The upright part of a robot's pedestal, between two steel plates.

- Below: a foot plate, 460 mm square, held by M16 floor anchors on a 410 square. Their washers are 30 across.
- Above: a top plate, 366 square. Four M16 screws on a 274 square come through to its underside.
- The plates' inner faces are 130 apart, and all three pieces share one centre.
- It carries about 150 kg. A hard stop adds 2,700 N m of tipping, and a crash into the waist's stop adds 2,400 N m of twist.
- Indoor workshop with weld spatter.
- The top plate is machined flat after the pedestal is joined.
- 1,500 a year.

Square hollow section needs only one straight saw cut at each end, so the column is a 130 mm length of 350 × 350 × 8 in S235. It is welded to both plates and painted with them. Four plates welded into a box would need four more seams.

The anchors limit the outside. Their washers begin 190 mm from the centre and the column ends at 175, so 15 mm stays free. Inside, its walls stand at 167, clear of the screws at 137. The top plate overhangs by 8 mm all round, which leaves a ledge for the fillet weld.

Strength is ample. The section modulus is about 1.22 million mm³, so tipping gives 2.2 MPa. Twist gives 2,400,000 / (2 × 342² × 8) = 1.3 MPa. The outer corners have a radius of 16. The saw cuts need no machining, since the top plate is faced after welding.

The part in CadQuery (millimetres):

```python
"""Pedestal column."""

import cadquery as cq

PEDESTAL_HEIGHT, PEDESTAL_FOOT, PEDESTAL_WALL = 160, (460, 12), 8
PEDESTAL_TOP = (366, 18)
PEDESTAL_COLUMN = 350
COLUMN_HEIGHT = PEDESTAL_HEIGHT - PEDESTAL_FOOT[1] - PEDESTAL_TOP[1]

column = (
    cq.Workplane("XY")
    .box(PEDESTAL_COLUMN, PEDESTAL_COLUMN, COLUMN_HEIGHT, centered=(True, True, False))
    .edges("|Z")
    .fillet(2 * PEDESTAL_WALL)
    .faces("|Z")
    .shell(-PEDESTAL_WALL)
)

result = column
```
